In a 600 V fused switch, the outgoing end of each fuse sits on a flat copper terminal. This base carries the terminal in front of an earthed steel pan. Three go into each unit, 4,500 a year.

Zero is midway between the fuse clamp's two bolts; x is along the fuse, toward it.

- The terminal's back must lie 50 mm in front of the pan, level with the fuse's other end. It reaches from x = −94 to 28.5.
- Its M8 bolts come from behind, at x = 0, ±25.5 across, and x = −48, ±11.5 across. Their heads are 8 mm high. They screw into tapped holes in the terminal, with thread lock, which keeps them from turning.
- Pan: 1.9 mm thick, with holes for 4.8 × 16 mm screws at x = −76 and 7, ±48 across.
- Barriers on both sides leave 112.6 mm; the lowest base has one only above it.
- Terminal nuts are tightened to 10 N m.
- The two bolts at x = −48 hold the lug of the outgoing cable, up to 600 kcmil. Its M20 set screw is driven from the front, with up to about 56 N m.
- Live to earthed metal: 12.7 mm through air; test voltage 2,200 V.
- The fuse and terminal run warm.

The base is a hollow box, open toward the pan: 123 × 112 mm at its foot and 50 mm high. The hollow hides the bolt heads and keeps air between them and the pan: 50 − 5 − 8 = 37 mm, where 12.7 mm is needed.

Compression-moulded BMC insulates, holds its shape beside a warm fuse, and forms the box with its screw bosses in one shot. Side walls of 4 mm and a 5 mm deck are near enough in thickness to cure alike. The screw bosses are 12 to 13 mm thick and solid beyond their pilot holes, so they cure last and set the time in the mould. One degree of draft frees the mould.

The width leaves 0.3 mm to each barrier. Four bosses stand at the pan's screw positions and run into the side walls, which brace them. Their 4.3 mm pilot holes are 16 mm deep, for screws that enter 14 mm.

The lug's set screw twists the base hardest: 56 N m loads each of the four screws, 63 mm from their centre, with 56 / (4 × 0.063) = 222 N. Over the 4.8 × 14 mm that a screw bears on in its boss, that is 3.3 N/mm², which BMC carries easily. Tightening a nut to 10 N m gives only 40 N. The bolt holes are 9 mm.

The part in CadQuery (millimetres):

```python
"""Load base."""

import cadquery as cq

FRONT = cq.Vector(0, 1, 0)
REAR = -FRONT
DRAFT = 1
PLAY = 0.3
CLEAR_M8 = 9
BASE_PILOT = 4.3
BASE_H = 50
DECK = 5
BASE_WALL = 4
BARRIER_T = 2.4
POLE_PITCH = 115
PAD_STUD = 25.5
LOAD_BASE_XS = (-96, 27)
LUG_X = -48
LUG_STUD = 11.5
PAD_STUDS = [(0, 0, z) for z in (-PAD_STUD, PAD_STUD)]
LUG_STUDS = [(LUG_X, 0, z) for z in (-LUG_STUD, LUG_STUD)]
BOSS_Z = 48  # the screw bosses run into the side walls
LOAD_BOSSES = [(x, -BASE_H, side * BOSS_Z) for x in (-76, 7) for side in (-1, 1)]


def cones(way, r1, r2, height, points):
    """Cones that stand on the points and rise that way."""
    solids = [cq.Solid.makeCone(r1, r2, height, cq.Vector(*point), way) for point in points]
    return cq.Workplane(obj=cq.Compound.makeCompound(solids))


def cored(way, d, points, depth):
    """Moulded holes, with draft."""
    return cones(way, d / 2, d / 2 - depth / 100, depth, points)


def rounded(length, width, r):
    """A rectangle with round corners."""
    return cq.Sketch().rect(width, length).vertices().fillet(r)


xs = LOAD_BASE_XS
studs = PAD_STUDS + LUG_STUDS
bosses = LOAD_BOSSES

length, width = xs[1] - xs[0], POLE_PITCH - BARRIER_T - 2 * PLAY
middle = cq.Workplane("ZX", origin=(sum(xs) / 2, -BASE_H, 0))

cavity = middle.placeSketch(
    rounded(length - 2 * BASE_WALL, width - 2 * BASE_WALL, 8 - BASE_WALL)
).extrude(BASE_H - DECK, taper=DRAFT, combine=False)

result = (
    middle.placeSketch(rounded(length, width, 8))
    .extrude(BASE_H, taper=DRAFT, combine=False)
    .cut(cavity)
    .union(cones(FRONT, 6, 6.6, BASE_H - DECK, bosses))
    .cut(cored(FRONT, BASE_PILOT, bosses, 16))
    .cut(cored(REAR, CLEAR_M8, studs, DECK))
)
```
